- Keeps a rocking track pod on its fixed axle, on a firefighting robot.
- Datum: the outer end face of the 70 mm axle, with two M12 threads 28 mm deep, 18 mm to either side of its axis.
- The pod turns on a bronze bush whose flange is 94 mm across. The flange's face lies 0.5 mm behind the axle's end.
- Motion: slow rocking, ±20°.
- Load: when the robot turns on the spot with two pods lifted, the bush pushes outward with 6.8 kN.
- A guard stands 46 mm beyond the axle's end.
- Mud, water and grit; taken off to change the bushes.
- Production: 80 a year.

A plain disc does the job. It is clamped on the axle's end face, so the pod keeps its 0.5 mm of play however tight the screws are. At 94 mm it covers the whole bronze flange, which then wears evenly and is shielded from grit.

The outward push tries to fold the disc about the line through its two screws. Half the load, 3.4 kN, acts about 26 mm from that line: 88 N m. Less two 13.5 mm holes the section is 67 mm wide, and at 10 mm thick it sees 88,000 / (67 × 10² / 6) = 79 MPa. S235 gives a factor of three. With its screw heads the cap stands under 18 mm proud, well clear of the guard.

It is laser-cut, with nothing to machine, and zinc-plated, since paint would rub off against the flange.

CAD program (CadQuery, mm):

```python
"""Pivot cap."""

import math
import cadquery as cq

CLEAR = {3: 3.4, 4: 4.5, 5: 5.5, 6: 6.6, 8: 9, 10: 11, 12: 13.5, 16: 17.5}
POD_PLATE = 10
TUBE_D = 96


def polar(r, degrees):
    return r * math.cos(math.radians(degrees)), r * math.sin(math.radians(degrees))


def circle_of(r, count, first=0):
    return [polar(r, first + 360 * k / count) for k in range(count)]


CAP_HOLES = circle_of(18, 2)

result = (
    cq.Workplane("XY")
    .circle((TUBE_D - 2) / 2)
    .pushPoints(CAP_HOLES)
    .circle(CLEAR[12] / 2)
    .extrude(POD_PLATE)
)
```
